A cast aluminium pivot is bolted to an engine by one M11 bolt at 50 N m, about 23 kN. The bolt's flange is 24 mm across. Under it the casting is cored: a tube of 7.1 to 10 mm radius, then six pockets with ribs between them out to 14.9 mm, then solid metal.

Design the piece between flange and casting. It lies in a round recess, 31.7 mm across and 4 mm deep, and the recess's edge is staked over it in three places, which takes up to 1 mm of the depth. The bolt must pass freely. Spray and salt reach it; 100,000 a year.

Turning the bolt's flange directly on aluminium would gall it, and the flange's edge would end over open pockets. A plain steel ring solves both: it takes the rubbing and bridges the pockets to the ribs and the solid metal outside.

It is 31 mm across, which leaves 0.35 mm all round in the recess and still puts its edge under the staked tabs. At 3 mm thick it leaves 1 mm of the recess's depth for them. The 12.5 mm hole clears the bolt's 11 mm shank even with the ring pushed to one side.

The ring is stamped from C45 strip and zinc plated. Both the hole and the 9.25 mm web are well over the thickness, so punch and die last.

The model, in OpenSCAD:

```openscad
// Centre washer.

$fn = 96;

washer_d = 31;
washer_hole = 12.5;
washer_t = 3;

eps = 0.01;

difference() {
    cylinder(d = washer_d, h = washer_t);
    translate([0, 0, -eps])
        cylinder(d = washer_hole, h = washer_t + 2 * eps);
}
```
